Keep rain out of an electrics box at the joint between its rim and a screwed lid.

- Measure backward from the box's front face, and sideways from the middle.
- Rim: front wall 0 to 8 mm back; side walls 6 mm thick, 272 mm apart inside; rear panel 242 to 244 mm back, with 2 mm side wings from 232 mm back, 288.6 mm over their outsides.
- The lid's flat underside lies 2 mm above the rim. It is 280.6 mm wide from 1.7 to 233 mm back, then 288.6 mm wide to 247 mm back. Outside these limits lie its bends and edges.
- The lid is held only by four M5 screws in its sides, so it cannot press hard.
- It is opened for service. Outdoors, all seasons. 60 a year.

A thin sheet lid with four side screws calls for a soft seal. I use closed-cell EPDM sponge, 3 mm thick, which the 2 mm gap squeezes by a third.

It is one flat frame without joints, laser-cut from sheet, so there is no corner to leak and no tool to pay for. Its outside is 278.6 mm wide, 1 mm inside the start of the lid's side bends. That leaves 3.3 mm of seal on each side wall. From 233 mm back it widens to 288.6 mm, to cover the ends of the rear panel's wings, where a straight strip would leave two open corners.

The opening runs from 12 to 236 mm back and is 260 mm wide. The strips are then 9 to 11 mm wide: broad enough to handle and to glue to the lid, so that the gasket comes away with it.

The part in FreeCAD (millimetres):

```python
"""Lid gasket. x runs forward, and the box's front face lies at x = -26; y counts from the middle."""

import FreeCAD as App
import Part
from FreeCAD import Vector

NEST = 0.3  # play on each side of a folded piece that nests in another, for bending and powder
INNER_Y = 136
INNER_T = 6
TAIL_X = -266
BOX_FRONT = -26
SHEET_T = 2
GASKET_T = 3
GASKET_FITTED = 2

COVER_Y, PANEL_X = INNER_Y + INNER_T + NEST + SHEET_T, TAIL_X - GASKET_FITTED - SHEET_T
LID_FLAT, LID_EAVE = COVER_Y - 2 * SHEET_T, (PANEL_X - 3, TAIL_X + 7)

(rear, eave), side, front = LID_EAVE, LID_FLAT - 1, BOX_FRONT - SHEET_T
half = [(front, side), (eave, side), (eave, COVER_Y), (rear, COVER_Y)]
corners = half + [(x, -y) for x, y in half[::-1]]
points = [Vector(x, y, 0) for x, y in corners]
gasket = Part.Face(Part.makePolygon(points + points[:1])).extrude(Vector(0, 0, GASKET_T))

opening = Part.makeBox(front - 10 - (TAIL_X + 4), 2 * (INNER_Y - 6), GASKET_T, Vector(TAIL_X + 4, 6 - INNER_Y, 0))
opening = opening.makeFillet(5, [e for e in opening.Edges if e.BoundBox.ZLength > GASKET_T / 2])

result = gasket.cut(opening)
Part.show(result)
```
